Two opposed taper roller bearings in a reducer need 0.02 mm of preload, but the parts between them vary in length. This piece makes up the difference. The gap is measured on each unit before assembly and comes out between 0.6 and 1.4 mm.

It lies between the flat floor of an 80 mm bore, which reaches in to 56 mm diameter, and the back of the front bearing's outer ring. That ring has 1.5 mm corner radii. The bearing's cage turns close by, so keep everything inside 70 mm diameter free. Thrust through the piece reaches 3.9 kN, on top of the bearings' own push. It stands still, in grease. One a reducer, 1,500 a year, each to its own thickness.

Each unit needs its own thickness, so the shape should be cheap and the accuracy come last. A plain ring is laser-cut from hard spring steel strip, which needs no die, and both faces are then ground to the measured gap plus 0.02 mm. Grinding both faces also keeps them parallel, so the bearing ring is not tilted.

The nominal thickness is 1 mm, the middle of the 0.6 to 1.4 mm range.

At 79 mm outside, it drops into the 80 mm bore with 0.5 mm all round and still backs the bearing ring out to its corner radius, at 77 mm. The 70 mm bore stays clear of the cage. The two touch over π/4 × (77² − 70²) = 808 mm², so 3.9 kN presses with under 5 MPa and the shim will not settle.

The model, in CadQuery:

```python
"""Bearing shim."""

import cadquery as cq

OUTER_BACKING_D = 70  # inner edge of what backs the taper bearings' outer rings, clear of their cages
SHIM_D, SHIM_T = 79, 1  # ground 0.02 over the measured gap, it preloads both taper bearings and leaves no end float
outer = SHIM_D
bore = OUTER_BACKING_D
thick = SHIM_T

result = cq.Workplane("XY").circle(outer / 2).circle(bore / 2).extrude(thick)
```
